- Holds the rims of two flat springs that guide a gas valve's plunger. One piece stands under the lower spring, one between the two; 6,000 a year.
- Datum: top of the gas block on the valve's axis, mm.
- Lower place: a groove with its floor at z −1.15, round an island 17.3 across. The lower spring's underside must lie at z 6.85.
- Upper place: the springs' hubs are kept 8.0 apart, and the rims must match.
- Springs: 20 across, 0.3 thick; their slots reach out to radius 8.55 and must stay free.
- Round the outside: a sleeve of 20.1 bore, and in the groove an O-ring of 20 bore.
- Load: 10 N from a wave washer.
- Silicon tetrachloride, which forms acid with any trapped moisture. The space behind the ring must purge and pump out.

Both places ask for the same 8 mm height: 6.85 + 1.15 below, and the hub spacing above. So one turned ring serves twice.

Its 17.4 mm bore centres the lower one on the 17.3 mm island and leaves the springs' slots free by 0.15 mm. The 20 mm outside matches the springs' rims and fits the sleeve's 20.1 mm bore. That leaves a 1.3 mm wall, ample for 10 N.

A plain ring would close off the narrow space between itself and the sleeve. Four notches, 2 mm wide and 2 mm high, are milled through one end, so purge gas and vacuum reach it. In the lower place they rise 0.85 mm above the island and stay open.

The material is 316L for the gas. The rings are tumbled to take the burrs off the notches, then electropolished.

The part in CadQuery (millimetres):

```python
"""Spring spacer. z = 0 is its notched end; in the lower place this stands on the groove's floor, 1.15 below the top of the gas block."""

import cadquery as cq

LEAF_D = 20
ROOM_D = 17.4
SPACER_L, SPACER_VENT = 8, 2  # notches purge the crevice behind the spacers


def make_tube(outside, bore, length):
    return cq.Workplane("XY").circle(outside / 2).circle(bore / 2).extrude(length)


notches = (
    cq.Workplane("XY")
    .polarArray(LEAF_D / 2, 0, 360, 4)
    .rect(LEAF_D / 2, SPACER_VENT)
    .extrude(SPACER_VENT)
)
spacer = make_tube(LEAF_D, ROOM_D, SPACER_L).cut(notches)

result = spacer
```
